A 984 kg oil-filled transformer stands on two steel channels, and on the road it may be pushed along its length with 0.5 g. This part keeps a channel's upright back square to the tank floor above it.

Take the corner where the two meet as the datum. The tank floor is a flat 5 mm plate, whose underside runs horizontally inward from the corner. The channel's back is 6 mm thick and drops 63 mm from the corner to the plinth. Each channel gets two of these parts, 190 mm to either side of its middle.

The push is 984 × 9.81 × 0.5 = 4.8 kN, or 1.21 kN for each of the four places, acting at plinth level. Nothing may reach below the plinth face. The place is outdoors and wet, from -25 to 40 °C. We need 4,000 a year.

A triangular plate in the corner does this with the least metal: it ties floor and channel together along two legs. Each leg is 47 mm, which ends 16 mm above the plinth.

The plate is 6 mm S235, as thick as the channel's back. The push makes 1,207 N × 63 mm = 76 N m at the corner. If the gusset took all of it, the section from the corner square to the sloping edge, 35 mm deep, would see 76,000 / (6 × 35² / 6) = about 62 MPa. That is well under the yield of 235 MPa, even without the channel's own stiffness.

The two tips are cut off blunt, 3 mm wide. A sharp point would burn away as the weld reaches it.

It is laser-cut flat, without bends, and tumbled to take off the sharp edges, where paint would lie thin. It is painted after welding.

The model, in FreeCAD:

```python
"""Base gusset."""

import FreeCAD as App
import Part
from FreeCAD import Vector

GUSSET = 47
GUSSET_T = 6

toe = 3
points = [(0, 0), (-GUSSET, 0), (-GUSSET, -toe), (-toe, -GUSSET), (0, -GUSSET)]
outline = Part.makePolygon([Vector(x, GUSSET_T / 2, z) for x, z in points + points[:1]])
piece = Part.Face(outline).extrude(Vector(0, -GUSSET_T, 0))

result = piece
Part.show(result)
```
